A lever on an upright spindle works the earthing switch of an outdoor disconnector, and this part must stop it at both ends of its quarter turn, against 75 N m from the hand drive. From the spindle's axis and the lever's mid-height, it can fix to a rail face 50 mm in front, flat from 4 mm up, and to the left edge of a 4 mm bracket plate, 17.5 mm to the left with its underside 6.5 mm up; above that plate an opened split pin sweeps a 25 mm radius. With the blades down, the lever's tail lies to the left, 28 mm long, and lands with its front edge 10 mm in front of the axis; when earthed, a finger meets an adjustable M8 screw that points right, 33 mm in front at mid-height; 1,500 a year, for 25 years at -60 to +40 °C.

One 8 mm plate, set on edge, makes both stops. It is laser cut from S235 and welded to the rail and the bracket plate.

Its rear end meets the tail. The hand's 75 N m acts there about 21.5 mm from the axis, so 75 / 0.0215 = 3.5 kN pushes the block towards the rail. The screw takes 75 / 0.033 = 2.3 kN, and 8 mm of thread is more than the 6.8 mm of a standard M8 nut.

At the rail the block rises 24 mm above the screw's axis, which puts 20 mm of its height on the flat face for welding. Near the spindle its top drops level with the bracket plate for the last 10 mm. At full height that corner would be struck by the split pin's legs.

The laser cuts only the core hole. The thread is tapped after welding, clear of the heat's distortion, and plugged during plating and painting.

The model, in FreeCAD:

```python
"""Stop block.

The origin lies on the stop screw's axis, in the block's left face: 33 mm in front of the spindle's axis
and 25.5 mm to its left, at the lever's mid-height. x points to the rear, y upward and z to the right.
"""

import FreeCAD as App
import Part
from FreeCAD import Vector

WASHER = {6: (6.4, 12, 1.6), 8: (8.4, 16, 1.6), 10: (10.5, 20, 2), 12: (13, 24, 2.5), 20: (21, 37, 3)}  # ISO 7089
WASHER_T = {d: row[2] for d, row in WASHER.items()}
END_PLAY = 0.5
CORNER_R = 1
POST_Y = 120  # the lever's spindle stands this far in front of the frame's middle
Z_RAIL = 35  # the rail's underside, from the spindle's lower end
FRAME_T = 4
CROSS_L = 340
BRACKET_Z = (Z_RAIL + 10.5, Z_RAIL + 31)
ARM_T = 6
ARM_LUG_W = 20
BLOCK_T, BLOCK_UP, BLOCK_DOWN, BLOCK_NOSE = 8, 24, 10, 10  # on edge beside the lower bracket plate; heights from the stop screw
STOP_SCREW_R = 33
Z_ARM = BRACKET_Z[0] - END_PLAY - WASHER_T[20]  # the earthing lever's upper face
Z_STOP_SCREW = Z_ARM - ARM_T / 2
hole = 8

rail, end = STOP_SCREW_R + POST_Y - CROSS_L / 2, STOP_SCREW_R - ARM_LUG_W / 2
deck = BRACKET_Z[0] + FRAME_T - Z_STOP_SCREW
points = [(rail, -BLOCK_DOWN), (end, -BLOCK_DOWN), (end, deck), (end - BLOCK_NOSE, deck), (0, BLOCK_UP), (rail, BLOCK_UP)]
outline = Part.makePolygon([Vector(x, y, 0) for x, y in points + points[:1]])
block = Part.Face(outline).extrude(Vector(0, 0, BLOCK_T))
block = block.makeFillet(CORNER_R, [e for e in block.Edges if e.BoundBox.ZLength > BLOCK_T / 2])
block = block.cut(Part.makeCylinder(hole / 2, BLOCK_T))

result = block
Part.show(result)
```
